Each of the relay's three poles needs a sensor that turns motor heat into sideways movement. Measure downward from its root, the lower edge of the steel bracket that holds it by one face. The bracket offers 4.5 mm of height above that edge.

A heater winding on an insulating sleeve surrounds the sensor from 1 to about 26 mm, and its end is joined to bare metal at 26.5 mm. At 2.5 A it warms the sensor by an estimated 73 K. The unloaded tip should then move at least 1.6 mm. The motor current flows through the sensor too.

Two plastic slides touch its opposite faces between 32.6 and 33.6 mm. In the worst case one sensor alone bears 2.6 N there. The bay's floor is at 34.8 mm. We need 600,000 a year.

Movement grows with length squared, so the strip uses the height there is: 34 mm free, 0.8 mm above the floor. At 0.9 mm thick its tip moves 19.5e-6 × 34²/0.9 = 0.025 mm a kelvin, or 1.8 mm for 73 K.

A thinner strip would move more but yield more. At 0.9 × 8 mm the stiffness is about 5.4 N/mm, and 2.6 N takes back 0.5 mm. At 0.6 mm thick it would move 2.7 mm but lose 1.6 mm, so less would be left. The stress is 2.6 × 33/1.08 = 80 MPa.

Another 4.5 mm above the root laps the bracket for spot welds. The 8 mm width also gives the slides a broad face to bear on.

The strip is blanked flat from aged bimetal, with the high-expansion layer on the side away from the movement. Corners have 0.5 mm radii, and tumbling takes off the burrs that would catch on slides and sleeve.

The part in CadQuery (millimetres):

```python
"""Bimetal. About its root; the high-expansion layer faces -x"""

import cadquery as cq

BIMETAL_T, BIMETAL_W, BIMETAL_L, LAP = 0.9, 8, 34, 4.5  # TB20110: the tip moves 0.025 mm a kelvin, and 2.5 A warm it by 73 K


strip = (
    cq.Workplane("XY", origin=(0, 0, -BIMETAL_L))
    .rect(BIMETAL_T, BIMETAL_W)
    .extrude(BIMETAL_L + LAP)
    .edges("|X")
    .fillet(0.5)
)

result = strip
```
